- Function: passes the torque of a thin wheel on to the next gear of a servo, while both turn freely on a fixed, hardened 2 mm pin.
- Datum: the wheel's underside.
- The wheel is 1.0 mm thick. Its hole is 3.2 mm with twelve splines to 3.5 mm, shaped for teeth of module 0.3 and shift +0.4.
- Drives 51 teeth, module 0.3, 20°, shift -0.4, at 9.45 mm centres, from 1.3 to 2.4 mm above the datum.
- Another gear on the same pin rests on this one, 2.7 mm above the datum, and turns at its own speed.
- At the datum, wheel and pinion run on the fixed brass flange of a bush, 5.8 mm across.
- 0.11 N m at stall, about 5,250 rpm, greased.
- Bores under 3 mm can't be ground in this shop.
- 10,000 a year.

The teeth carry about 61 N (0.11 N m / 1.8 mm) on 1.1 mm of face, and the bore and both end faces rub all the time. That calls for a hard surface, so the pinion is 16MnCr5, turned, hobbed and case-hardened.

Its twelve teeth run over the whole 2.7 mm. Over the lowest 1.0 mm they are turned down to 3.525 mm, 0.025 over the wheel's splines, with a 0.2 mm lead-in. The same teeth thus serve as the key, and the step above them is the shoulder that the wheel seats on.

The bore can't be ground after hardening, so it is reamed soft, to 2.04 mm. The press into the wheel closes it a little, and the extra keeps it free on the 2 mm pin. The wall under the tooth roots is 0.5 mm. The end faces are ground, since the lower one runs on the brass flange and the upper one carries the next gear.

CAD program (build123d, mm):

```python
"""First pinion."""

import math
from collections import namedtuple
from build123d import *

Teeth = namedtuple("Teeth", "module count shift backlash angle", defaults=(20,))
FIRST_PINION = Teeth(0.3, 12, 0.4, 0.03)
FIRST_FACE = 1
FIRST_PINION_H = 2.7
FIRST_SPIGOT = 3.5
SPIGOT_PRESS = 0.025
SPIGOT_LEAD = 0.2
FIRST_BORE = 2.04
ON_BASE = (Align.CENTER, Align.CENTER, Align.MIN)


def tip_d(teeth):
    return teeth.module * (teeth.count + 2 + 2 * teeth.shift)


def root_d(teeth):
    return teeth.module * (teeth.count - 2.5 + 2 * teeth.shift)


def toothed(teeth, z=0, outside=None):
    """An involute outline at height z with one tooth on +x; outside cuts the tips down."""
    angle = math.radians(teeth.angle)
    base = teeth.module * teeth.count / 2 * math.cos(angle)
    root, tip = root_d(teeth) / 2, (outside or tip_d(teeth)) / 2
    thickness = math.pi / 2 + 2 * teeth.shift * math.tan(angle) - teeth.backlash / teeth.module

    def flank_point(r, turn, side):
        roll = math.acos(min(base / r, 1))
        a = turn + side * (thickness / teeth.count + math.tan(angle) - angle - math.tan(roll) + roll)
        return Vector(r * math.cos(a), r * math.sin(a), z)

    foot = root + teeth.module / 4
    start, pitch, edges = max(base, foot), math.tau / teeth.count, []
    radii = [start + (tip - start) * (k / 4) ** 1.5 for k in range(5)]
    for turn in (k * pitch for k in range(teeth.count)):
        for side in (-1, 1):
            edges.append(Edge.make_spline([flank_point(r, turn, side) for r in radii]))
            if foot < base:
                edges.append(Edge.make_line(flank_point(foot, turn, side), flank_point(base, turn, side)))
        edges.append(Edge.make_three_point_arc(flank_point(tip, turn, -1), flank_point(tip, turn, 0), flank_point(tip, turn, 1)))
        edges.append(Edge.make_three_point_arc(flank_point(foot, turn, 1), flank_point(root, turn + pitch / 2, 0), flank_point(foot, turn + pitch, -1)))
    return Face(Wire(edges))


def turned(points):
    """A half section (radius, z) to revolve about z."""
    return Face(Wire.make_polygon([(r, 0, z) for r, z in points]))


teeth = FIRST_PINION
height = FIRST_PINION_H
bore = FIRST_BORE
spigot_d = FIRST_SPIGOT
spigot_end = 0
shoulder = FIRST_FACE

with BuildPart() as gear:
    extrude(toothed(teeth), amount=height, dir=(0, 0, 1))
    inner, outer, lead = (spigot_d + SPIGOT_PRESS) / 2, tip_d(teeth), math.copysign(SPIGOT_LEAD, shoulder - spigot_end)
    revolve(turned([(inner - SPIGOT_LEAD / 2, spigot_end), (outer, spigot_end), (outer, shoulder), (inner, shoulder), (inner, spigot_end + lead)]), mode=Mode.SUBTRACT)
    Cylinder(bore / 2, height, align=ON_BASE, mode=Mode.SUBTRACT)

result = gear.part
```
